- Ninety-six piston rods hang by their heads in a moving plate. This part holds the heads down through a rubber cushion, so that the rods follow the plate downward without play.
- Datum: centre of the rod grid, on the plate's top; Z up.
- Plate: X -43 to 41, Y ±62. M3 threads 6.5 mm deep at X -40 and 38, each with Y 0, ±28.75 and ±57.5, and at X -1, Y ±57.5.
- Heads: 8 x 12 at 9 mm pitch, the 12 along Y, standing 0.4 mm proud.
- Cushion: 69.5 x 107.5 x 2 mm, corner radius 4.5 mm, long side along Y. Between the heads it has 7 x 11 holes of 5.5 mm, also at 9 mm pitch, each in the middle of four heads; the rubber that the heads displace bulges into them. It must be squeezed by the heads' 0.4 mm and no more.
- An arm's face stands at X 41.3, beside this part.
- Load: 3.5 N upward at each head, 336 N in all.
- Laboratory air, ethanol wipes.
- Quantity: 150 a year.

The squeeze has to come from geometry, not from how hard the screws are turned. So the keeper is a lid whose rim lands metal on metal on the plate, over a pocket exactly as deep as the cushion, 2 mm. The proud heads then press in by their 0.4 mm.

It is milled from 6061 and anodised. The pocket is 70 x 108 mm, which gives the cushion 0.25 mm a side, and its 4.5 mm corners suit an ordinary end mill.

The lid is 6.5 mm thick, 4.5 mm over the pocket. Across the 78 mm between the screw rows, 336 N bows that floor by less than 0.04 mm, a tenth of the squeeze, so the middle rods are held nearly as firmly as the outer ones.

Outside, it follows the plate's 84 x 124 mm and stays 0.3 mm clear of the arm. Twelve 3.4 mm holes take the screws.

The model, in build123d:

```python
"""Keeper."""

from itertools import pairwise
from build123d import *

SIDES = RIGHT, LEFT = -1, 1
CLEARANCE = {3: 3.4, 4: 4.5, 5: 5.5, 6: 6.6}
CUSHION = (69.5, 107.5, 2)
CUSHION_R = 4.5
CUSHION_PLAY = 0.5
PLATE_X = (-43, 41)
PLATE_HALF = 62
KEEPER_T = 6.5
KEEPER_SCREWS = [(x, k * 28.75) for x in (-40, 38) for k in range(-2, 3)] + [(-1, s * 57.5) for s in SIDES]


def span(x, y, z, mode=Mode.ADD):
    """A block between two values on each axis."""
    with Locations(((x[0] + x[1]) / 2, (y[0] + y[1]) / 2, (z[0] + z[1]) / 2)):
        Box(abs(x[1] - x[0]), abs(y[1] - y[0]), abs(z[1] - z[0]), mode=mode)


def both(half):
    return -half, half


def turned(*profile):
    """A solid of revolution about z, from (diameter, z) pairs."""
    points = [Vector(d / 2, 0, z) for d, z in profile]
    return Solid.revolve(Face(Wire.make_polygon([p for p, q in pairwise([*points, points[0]]) if (p - q).length > 1e-6])), 360, Axis.Z)


def hole(*steps):
    """Cuts a hole of (diameter, depth) steps at each current place."""
    add(turned((0, 0), *((d, -depth) for d, depth in steps), (0, -steps[-1][1])), mode=Mode.SUBTRACT)


def drilled(d, depth):
    hole((d, 0), (d, depth))


def cushion_outline(grow=0.0):
    with BuildSketch() as outline:
        RectangleRounded(CUSHION[0] + grow, CUSHION[1] + grow, CUSHION_R)
    return outline.sketch


with BuildPart() as keeper:
    span(PLATE_X, both(PLATE_HALF), (0, KEEPER_T))
    extrude(cushion_outline(CUSHION_PLAY), amount=CUSHION[2], mode=Mode.SUBTRACT)
    with Locations([(x, y, KEEPER_T) for x, y in KEEPER_SCREWS]):
        drilled(CLEARANCE[3], KEEPER_T)

result = keeper.part
```
